Grip is what this part is for. It sits on the small drive wheel of a robot vacuum and pushes 520 g over tiles, laminate and wood. Each wheel carries about 0.75 N and should push with 0.4 N before it slips.

Datum: the wheel's axis, and the outer face of its flange. The axis runs 8.5 mm above the ground. The wheel's rim is 13 mm across and 3.6 mm wide; the flange beside it is 14.6 mm across, and the other side is open. The part must stay on by itself, also when the wheels are held and scrub sideways.

The whole wheel swivels about an upright axis 9.6 mm inward from the flange's face, within a round opening 33.1 mm across. Nothing may touch its wall.

Two per robot, 200,000 a year, fitted by hand.

Soft TPE gives the grip: 0.4 N from 0.75 N asks for a friction coefficient of 0.53, which is within its reach on clean, dry floors. It is injection moulded like any thermoplastic, with no curing.

The axis height fixes the outside at 17 mm, measured on the rim. The bore is 12.3 mm, so it stretches by 5.7% over the 13 mm rim. That holds the tyre without glue, yet it can still be pushed on by hand. On the inner side the flange stops it.

The stretch widens the outside too. TPE keeps its volume, so a tyre moulded 17 mm across becomes about √(17² − 12.3² + 13²) = 17.5 mm on the rim, and the axis runs 0.25 mm too high. This one is therefore moulded 16.5 mm across, which gives √(16.5² − 12.3² + 13²) = 17.0 mm on the rim.

It is 3.6 mm wide, the full rim. Its outer corner then swings at a radius of √(13.2² + 8.5²) = 15.7 mm, inside the opening's 16.5. Rounding both edges by 0.6 mm adds a little room and eases the scrubbing when the wheel swivels. Twenty shallow grooves, 0.4 mm deep, run across the tread and give it edges to bite on dust.

CAD program (CadQuery, mm):

```python
"""Tyre."""

import cadquery as cq

TYRE_D = 16.5  # as moulded; the rim stretches it to 17
WHEEL_W = 4.8
RIM_D = 13
TREADS = 20
HUB_FLANGE = (0.3, 1.2)
TYRE_STRETCH = 0.7

tyre = (
    cq.Workplane("XY")
    .circle(TYRE_D / 2)
    .extrude(WHEEL_W - HUB_FLANGE[1])
    .edges("%CIRCLE")
    .fillet(0.6)
    .faces(">Z")
    .workplane()
    .hole(RIM_D - TYRE_STRETCH)
)
grooves = (
    cq.Workplane("XY")
    .polarArray(TYRE_D / 2 + 0.2, 180 / TREADS, 360, TREADS)
    .circle(0.6)
    .extrude(WHEEL_W)
)

result = tyre.cut(grooves)
```
